Two air clamps pull the sheet through our punch press, and each has a moving upper jaw. We need 240 of these a year.

Datum is the jaw's pivot, an unhardened 12 mm pin; "ahead" is toward the sheet. The fixed lower lip is 18 below the pivot and reaches from 140 to 152 ahead. Open, the jaw must leave 7 above that lip. It swings in a window 40.2 wide in the lower jaw.

A cylinder's rod, 16 across, pulls straight up with 1.69 kN at 160 behind the pivot and 8 above it. It has a cross pin, 8 × 38. The cylinder is mounted first, so the jaw has to slip onto that pin from the front.

The clamp travels in between the turrets. Anything more than 35 ahead of the pivot must therefore stay below the pivot's height. Sheets are aluminium or steel up to 4 thick, often oily, and mustn't slip; marks on the gripped strip are accepted.

The jaw is a lever. At the jaw's foremost teeth, 151.4 ahead, which meet the sheet first, the cylinder's pull becomes 1.69 × 160/151.4 = 1.79 kN.

The turrets force a slim nose. Its top stays about 2 below the limit, and it tapers from 11.5 high to 7 at the tip. The root of the nose is the weakest section: 1790 × 116.4/(40 × 11.5²/6) = 236 N/mm². Tempered 42CrMo4 carries that with a good margin. Behind the nose, where there is room, the jaw rises to 30 round the pin.

It is 40 wide, with 0.1 to the window on each side. The tail has a 17 wide fork for the rod and an 8.1 slot for its cross pin. The slot is open at the back, so the jaw slips on, and long enough for the pin to slide as the jaw swings.

V-grooves, 0.6 deep and 1.2 wide, leave pointed teeth that bite through oil. The grip face is level only when the jaw is open: on a 4 mm sheet it has swung by 3/151.4, or 1.1°, and further on a thinner one, so its front bears first. Grooves 2.5 apart would leave flats of 1.3 there that don't dig in, and grooves that only run across the jaw would let the sheet slide along them when the carriage pulls it sideways. So the grooves stand 1.2 apart and run both ways: nine across, the foremost of which bevels the front edge to leave whole teeth behind it, and 34 from front to back. Even alone, the first row's 33 points would sink √(1790/(33 × 4 × 1800)) = 0.09 into steel with a hardness of 1800 N/mm², and further into softer sheets. The jaw is milled from tempered bar, and only the tip is induction hardened.

The part in OpenSCAD (millimetres):

```openscad
// Upper jaw, drawn open. x = 0 is its middle, y runs ahead, and z runs up from the dies' top faces; the pivot lies at y = 270, z = 22.

$fn = 96;

PLAY = 0.05;
PASS_LIFT = 4;  // the sheet travels so far above the dies, on the bristles' tips and the jaws' lips
JAW_PIN = [270, 22];
ROD_PIN = [110, 30];
JAW_TIP = 422;
JAW_TOP = 70;
eps = 0.01;

function unit(v) = v / norm(v);

function row(pitch, count) = [for (k = [0 : count - 1]) pitch * (k - (count - 1) / 2)];

function oblong(us, vs, r = 0) =
    [[us[0], vs[0], r], [us[1], vs[0], r], [us[1], vs[1], r], [us[0], vs[1], r]];

// The arc of radius r that rounds the corner between two neighbours.
function rounding(before, corner, after, r) =
    let (
        back = unit(before - corner),
        on = unit(after - corner),
        half = acos(back * on) / 2,
        centre = corner + unit(back + on) * r / sin(half),
        from = corner + back * r / tan(half) - centre,
        to = corner + on * r / tan(half) - centre,
        sweep = 180 - 2 * half,
        steps = ceil($fn * sweep / 360)
    )
    [for (i = [0 : steps])
        centre + (from * sin(sweep * (1 - i / steps)) + to * sin(sweep * i / steps)) / sin(sweep)];

// The face inside the corners [u, v] or [u, v, radius].
module outline(points) {
    n = len(points);
    corners = [for (p = points) [p[0], p[1]]];
    polygon([
        for (k = [0 : n - 1])
            let (r = len(points[k]) > 2 ? points[k][2] : 0)
            each r > 0
                ? rounding(corners[(k + n - 1) % n], corners[k], corners[(k + 1) % n], r)
                : [corners[k]]
    ]);
}

// Extrudes a (y, z) profile to both sides of the middle.
module across(half) {
    rotate([90, 0, 90])
        linear_extrude(2 * half, center = true)
            children();
}

GRIP_ZS = [PASS_LIFT, PASS_LIFT + 7];
SERRATION = 0.6;
SERRATION_PITCH = 2 * SERRATION - eps;  // the grooves meet in sharp teeth
SERRATION_XS = row(SERRATION_PITCH, 34);
SERRATION_YS = [for (k = [0 : 8]) JAW_TIP - k * SERRATION_PITCH];  // the foremost bevels the front edge
CLAMP_PIN = 12;
JAW_HALVES = [40, 20];
JAW_TAIL = ROD_PIN[0] - 12;
LIP_Y = JAW_TIP - 12;
JAW_KNEE = JAW_PIN[0] + 5;
JAW_NOSE = JAW_PIN[0] + 35;
UPPER_JAW = [
    [JAW_TAIL, 17],
    [JAW_PIN[0] - 10, 8],
    [JAW_NOSE, 8],
    [LIP_Y + 1, GRIP_ZS[1]],
    [JAW_TIP, GRIP_ZS[1]],
    [JAW_TIP, 18],
    [JAW_NOSE, 19.5, 15],
    [JAW_KNEE, 38, 10],
    [JAW_TAIL, 43]
];
JAW_FORK = oblong([-8.5, 8.5], [JAW_TAIL - 10, ROD_PIN[0] + 12], 8);
JAW_SLOT = oblong([ROD_PIN[0] - 20, ROD_PIN[0] + 6], [ROD_PIN[1] - 4.05, ROD_PIN[1] + 4.05], 4);

module serrations(half, z) {
    across(half + eps)
        for (y = SERRATION_YS)
            translate([y, z])
                circle(SERRATION, $fn = 4);
    // from front to back, as far as the last groove across
    translate([0, JAW_TIP + 1, 0])
        rotate([90, 0, 0])
            linear_extrude(11)
                for (x = SERRATION_XS)
                    translate([x, z])
                        circle(SERRATION, $fn = 4);
}

half = JAW_HALVES[1];

difference() {
    across(half)
        outline(UPPER_JAW);
    serrations(half, GRIP_ZS[1]);
    across(half + eps)
        translate(JAW_PIN)
            circle(d = CLAMP_PIN + PLAY);
    // for the rod
    linear_extrude(JAW_TOP)
        outline(JAW_FORK);
    // for its cross pin
    across(half + eps)
        outline(JAW_SLOT);
}
```
